Cover for one side of a robot-like arm link; the laser's fibre runs behind it. Datum: the joint's axis, x along the link, y across, z outward from the link's middle.

- It closes onto a 12 mm plate between z 51 and 63, with edges at y -72 and 26. Both edges have M4 threads at z 57, from x 110 to 910, every 100 mm.
- Flat covers lie over its edges and share those screws.
- Guides and fibre reach z 106. Stay below z 119, where a joint cap begins.
- Keep 85 mm clear round the axis, and 38 mm round (64, -58), where a guide moves past.
- A dome continues its shape from x 940.
- People brush against it and work near it: no sharp corners. Keep it light, since the arm carries it.
- 200 a year.

A long duct with one constant section suits sheet. I take 1.5 mm 5052, which is light and bends round a large radius without cracking.

The section goes 51 mm from the middle out to 114, so it clears the guides inside and stays under the cap. Four bends of 45 degrees, each with a 30 mm inside radius, turn the box into a rounded back with no edge along it to catch a sleeve. They also stiffen a cover 857 mm long.

The legs lie on the plate's edges and have nine 4.5 mm holes each. The cover ends at 939.7 mm, 0.3 mm from the dome.

At the joint it is scalloped to a radius of 87 mm, and to 40 mm round the moving guide. All these cuts and holes are lasered in the flat blank, before the corners are rolled.

The two cuts meet in the middle of the back, at x 84, y -23. Left bare, they make a point of 104 degrees there, which can scratch a hand or catch a sleeve, so I round it to 5 mm. The flat covers hide only one of the four corners at the ends of the legs, so I round all four to 2 mm. The laser cuts these roundings in the blank too, and all cut edges are deburred while it is still flat.

The part in build123d (millimetres):

```python
"""Far upper side. x and y are the brief's, but outward is -z here: the cover lies at z -51 to -114."""

import math
from functools import cache
from build123d import *

sheet, bend_r = 1.5, 1.5
beam_z = 51
beam_t = 12
upper_mid, upper_length = -23, 940
beam_half, side_w, side_flat, side_r = 49, 114, 21, 30
scallop_r, cover_start = 87, 56
upper_screws = [110 + 100 * k for k in range(9)]
upper_reliefs = [(64, -58, 40)]
upper_points = [(84, -23)]  # where the scallop and the relief cross
point_r, leg_r = 5, 2
CLEAR = {3: 3.4, 4: 4.5, 5: 5.5, 6: 6.6, 8: 9, 10: 11, 12: 13}
X = (1, 0, 0)
Y = (0, 1, 0)
ADD = Mode.ADD
CUT = Mode.SUBTRACT
FOOT = (Align.CENTER, Align.CENTER, Align.MIN)


def toward(point, way, x_dir=None):
    """A place at point whose z axis lies along way."""
    return Location(Plane(origin=point, x_dir=x_dir or (Y if abs(Vector(way).normalized().X) > 0.99 else Vector(X) - Vector(way).normalized() * Vector(way).normalized().X), z_dir=way))


def path(points, closed):
    """Lines through points (x, y), with an arc at each (x, y, radius)."""
    corners, runs = [Vector(p[0], p[1]) for p in points], []
    for k, p in enumerate(corners):
        r = points[k][2] if len(points[k]) > 2 else 0
        if not r:
            runs.append((p, None, p))
            continue
        a, b = (corners[k - 1] - p).normalized(), (corners[(k + 1) % len(corners)] - p).normalized()
        half = math.acos(a.dot(b)) / 2
        runs.append((p + a * (r / math.tan(half)), p + (a + b).normalized() * (r / math.sin(half) - r), p + b * (r / math.tan(half))))
    edges = []
    for k, (start, middle, end) in enumerate(runs):
        if middle is not None:
            edges.append(Edge.make_three_point_arc(start, middle, end))
        if (closed or k + 1 < len(runs)) and (runs[(k + 1) % len(runs)][0] - end).length > 1e-6:
            edges.append(Edge.make_line(end, runs[(k + 1) % len(runs)][0]))
    return edges


def folds(points, r, t):
    """Both faces of a bent strip: one through points, the other t to its left; r is the inside radius."""
    near, far = [], []
    for k, p in enumerate(points):
        ways = [(Vector(*b[:2]) - Vector(*a[:2])).normalized() for a, b in zip(points[max(k - 1, 0):k + 1], points[max(k - 1, 0) + 1:k + 2])]
        left = sum((Vector(-w.Y, w.X) for w in ways), Vector()).normalized()
        q = Vector(*p[:2]) + left * (t / left.dot(Vector(-ways[0].Y, ways[0].X)))
        inside = p[2] if len(p) > 2 else r
        radii = (0, 0) if len(ways) == 1 else (inside + t, inside) if ways[0].cross(ways[1]).Z > 0 else (inside, inside + t)
        near.append((*p[:2], radii[0]))
        far.append((q.X, q.Y, radii[1]))
    return near, far


def rods(points, way, d, length, mode=ADD):
    with Locations(*(toward(p, way) for p in points)):
        Cylinder(d / 2, length, align=FOOT, mode=mode)


def holes(points, way, d, depth):
    rods(points, way, d, depth, CUT)


def skin(points, plane, depth, trims):
    """A bent strip along plane's normal whose face is trimmed by solids, with all edges square to the sheet."""
    faces = [Face.extrude(plane * edge, plane.z_dir * depth) for edge in path(folds(points, bend_r, sheet)[0], False)]
    shell = Shell(Shell(faces).cut(*trims).faces())
    middle = shell.bounding_box().center()
    first = shell.faces().sort_by(SortBy.AREA)[-1]
    add(Solid.thicken(shell, -sheet if first.normal_at().dot(first.position_at(0.5, 0.5) - middle) > 0 else sheet))


screw_row = beam_z + beam_t / 2
side_half = beam_half + sheet
side_line = [(beam_z, -side_half), (side_w - side_half + side_flat, -side_half, side_r), (side_w, -side_flat, side_r), (side_w, side_flat, side_r), (side_w - side_half + side_flat, side_half, side_r), (beam_z, side_half)]


def side_cover(side, mid, end, joints, rows, reliefs=(), points=()):
    """The rounded cover of one side of a link; it is the cable duct, and is scalloped round the joints. reliefs: (x, y, radius) round the fibre's guides; points: (x, y) on the back where two cuts meet, and are rounded."""
    plane = Plane(origin=(cover_start, mid, 0), x_dir=(0, 0, side), z_dir=X)
    with BuildPart() as p:
        trims = [*((x, y, scallop_r) for x, y in joints), *reliefs]
        skin(side_line, plane, end - cover_start, [Solid.make_cylinder(r, 300, Plane((x, y, -150))) for x, y, r in trims])
        for s, row in zip((-1, 1), rows):
            holes([(x, mid + s * side_half, side * screw_row) for x in row], (0, -s, 0), CLEAR[4], sheet)
        fillet(p.edges().sort_by(Axis.Z, side < 0)[:8].sort_by(SortBy.LENGTH)[:4], leg_r)  # the short edges at the ends of the legs
        for x, y in points:
            fillet(p.edges().sort_by_distance((x, y, side * (side_w - sheet / 2)))[:1], point_r)
    return p.part


@cache
def make_far_upper_side():
    return side_cover(-1, upper_mid, upper_length - 0.3, [(0, 0)], (upper_screws, upper_screws), upper_reliefs, upper_points)


result = make_far_upper_side()
```
